- The hand's half of a quick-release wrist. It turns in a collar on the forearm and carries the whole hand.
- Datum: the wrist axis, forward toward the fingers. Zero is 4 mm behind the collar's front face, and 0° points squarely at one hand plate when the hand is in its home position. Angles run anticlockwise, seen from the fingers.
- Bearing: 20 mm bore, −21.8 to −14.8 mm.
- Three fixed lugs, 1.5 mm thick, at −23.5 to −22 mm, tips 8.5 mm from the axis, at 0°, 100° and 220°. They hold the plug in, and release it at one angle only, 165° round.
- A sliding latch, 2 mm thick, at 0.6 to 2.6 mm. Its edge rests 12 mm from the axis and withdraws 1.3 mm.
- A click ring, 22 mm bore, −10 to −0.5 mm.
- In front: two hand plates, inner faces 26 mm apart, starting at 8 mm, with M3 screws at 12 mm, 8 mm either side of the axis. The hand's shell, 41.2 mm bore, takes two M2 screws at 12 mm, at 90° and 270°.
- An 8.08 mm electrical socket on the axis. Its two wires go forward, then out sideways through a 4 mm hole in the hand plate at 0°, 13.6 mm along.
- Load: 300 N across the wrist. 100 a year.

Nearly everything here is round about one axis, so I turn it from 7075. Journal, ring seat, grooves and bore come from one chucking and run true together.

The journal is 19.97 mm and slides into the bearing. Behind it, a groove 1.8 mm wide and 8.3 mm in radius lets the lugs run all the way round. Three 6 mm gates open the groove to the rear at the lugs' own uneven spacing, turned by 165°, so they line up at one angle only.

A second groove, down to 11.8 mm radius, takes the latch. Its shoulder stands at 12.9 mm, so the latch catches 0.9 mm deep at every angle. The click ring presses onto a 22.04 mm seat.

The front is a 41 mm disc with two flats 26 mm apart for the hand's plates, and threads for their screws and the shell's. A 4 mm slot leads the wires out of the 8 mm bore. Lugs and latch rub on the grooves, so the plug is hard anodised. All sizes here are those after anodising: a layer of 0.05 mm adds about 0.05 mm to a diameter, and would take a journal turned to 19.97 mm up to 20.02 mm, too big for the bearing. So journal and ring seat are turned 0.05 mm smaller and the bore 0.05 mm larger, and the threads are plugged in the bath.

The model, in build123d:

```python
"""Wrist plug."""

import math
from collections import namedtuple
from build123d import *

def polar(radius, angle, centre=(0, 0)):
    return centre[0] + radius * math.cos(math.radians(angle)), centre[1] + radius * math.sin(math.radians(angle))


Bore = namedtuple("Bore", "kind d at out depth sink through", defaults=(0, True))
PITCH = {2: 0.4, 2.5: 0.45, 3: 0.5, 4: 0.7, 6: 1}
LEAD_IN = 0.3
GAP = 13
WRIST_REAR = -22
RATCHET_SEAT = 22
RATCHET_X = (-10, -0.5)
WRIST_BEARING = (-21.8, -14.8)
BAYONET = 1.5
LUG_ANGLES = (0, 100, 220)
LUG_TIP = 8.5
GATE_D = 6
GATE_PLAY = 0.2
RELEASE_TURN = 165
PLUG_D, PLUG_DISC, PLUG_TOP, PLUG_END, PLUG_JOURNAL = 41, (4.5, 8), 16, -25.7, 19.97
LATCH_Z = 0.6
LATCH_PLAY = 0.2
LATCH_SHOULDER_R = 12.9
LATCH_NECK_R = 11.8
PLUG_SCREWS, CUFF_SCREWS = ((12, -8), (12, 8)), ((12, -22.3), (12, 23.4))


def slab(x=(-300, 300), y=(-300, 400), z=(-70, 70)):
    return Solid.make_box(*(abs(b - a) for a, b in (x, y, z)), Plane((min(x), min(y), min(z))))


def facing(at, way, x_dir=None):
    return Location(Plane(at, x_dir=x_dir, z_dir=way))


def spun(profile):
    """A profile of (radius, z) turned about Z."""
    return Solid.revolve(Face(Wire.make_polygon([(r, 0, z) for r, z in profile])), 360, Axis.Z)


def drill(bores, proud=0.5):
    """Cuts holes in the part being built. Reamed ones have a lead-in at each end; under a blind thread the tap drill goes three pitches deeper."""
    for kind, d, at, out, depth, sink, through in bores:
        sink = sink or (d + 2 * LEAD_IN if kind == "ream" else 0)
        mouth = [(sink / 2, proud), (sink / 2, 0), (d / 2, (d - sink) / 2)] if sink else [(d / 2, proud)]
        floor = [(d / 2, -depth - 0.01 * through)]
        if kind == "ream" and through:
            floor = [(d / 2, LEAD_IN - depth), (d / 2 + LEAD_IN + 0.01, -depth - 0.01)]
        if kind == "tap" and not through:
            floor += [((d - PITCH[d]) / 2, -depth), ((d - PITCH[d]) / 2, -depth - 3 * PITCH[d])]
        add(facing(at, out) * spun([(0, proud), *mouth, *floor, (0, floor[-1][1])]), mode=Mode.SUBTRACT)


def radial(r, angle, z):
    return (*polar(r, angle), z), (*polar(1, angle), 0)


BAYONET_REAR = WRIST_REAR - BAYONET
GATE_R, LUG_GROOVE_R, LUG_GROOVE = LUG_TIP - GATE_PLAY + GATE_D / 2, LUG_TIP - GATE_PLAY, (BAYONET_REAR - 0.1, WRIST_BEARING[0])
GATES = [polar(GATE_R, a - RELEASE_TURN) for a in LUG_ANGLES]
JOURNAL_R, RATCHET_SEAT_R, LATCH_GROOVE = PLUG_JOURNAL / 2, RATCHET_SEAT / 2 + 0.02, (LATCH_Z - LATCH_PLAY, PLUG_DISC[0])
PLUG = [(4, PLUG_END), (JOURNAL_R - 0.5, PLUG_END), (JOURNAL_R, PLUG_END + 0.5), (JOURNAL_R, LUG_GROOVE[0]), (LUG_GROOVE_R, LUG_GROOVE[0]), (LUG_GROOVE_R, LUG_GROOVE[1]),
        (JOURNAL_R, LUG_GROOVE[1]), (JOURNAL_R, WRIST_BEARING[1]), (RATCHET_SEAT_R - 0.3, WRIST_BEARING[1]), (RATCHET_SEAT_R, WRIST_BEARING[1] + 0.3), (RATCHET_SEAT_R, RATCHET_X[1]),
        (LATCH_SHOULDER_R, RATCHET_X[1]), (LATCH_SHOULDER_R, LATCH_GROOVE[0]), *[(LATCH_NECK_R, z) for z in LATCH_GROOVE],
        (PLUG_D / 2, PLUG_DISC[0]), (PLUG_D / 2, PLUG_TOP - 0.5), (PLUG_D / 2 - 0.5, PLUG_TOP), (4, PLUG_TOP)]
PLUG_BORES = [Bore("tap", 3, (side * GAP, y, x), (side, 0, 0), 6.5, through=False) for x, y in PLUG_SCREWS for side in (-1, 1)]
PLUG_BORES += [Bore("tap", 2, *radial(PLUG_D / 2, math.copysign(90, y), x), 5, through=False) for x, y in CUFF_SCREWS]
PLUG_LEAD_WAY = (4, PLUG_TOP - 4)

with BuildPart() as plug:
    add(spun(PLUG))
    add([slab(x=(side * GAP, side * 30), z=(PLUG_DISC[1], 30)) for side in (-1, 1)], mode=Mode.SUBTRACT)  # flats for the chassis plates
    add(slab(x=(0, 30), y=(-PLUG_LEAD_WAY[0] / 2, PLUG_LEAD_WAY[0] / 2), z=(PLUG_LEAD_WAY[1], 30)), mode=Mode.SUBTRACT)
    with BuildSketch(Plane.XY.offset(PLUG_END)):
        with Locations(*GATES):
            Circle(GATE_D / 2)
    extrude(amount=LUG_GROOVE[0] - PLUG_END, mode=Mode.SUBTRACT)
    drill(PLUG_BORES)

result = plug.part
```
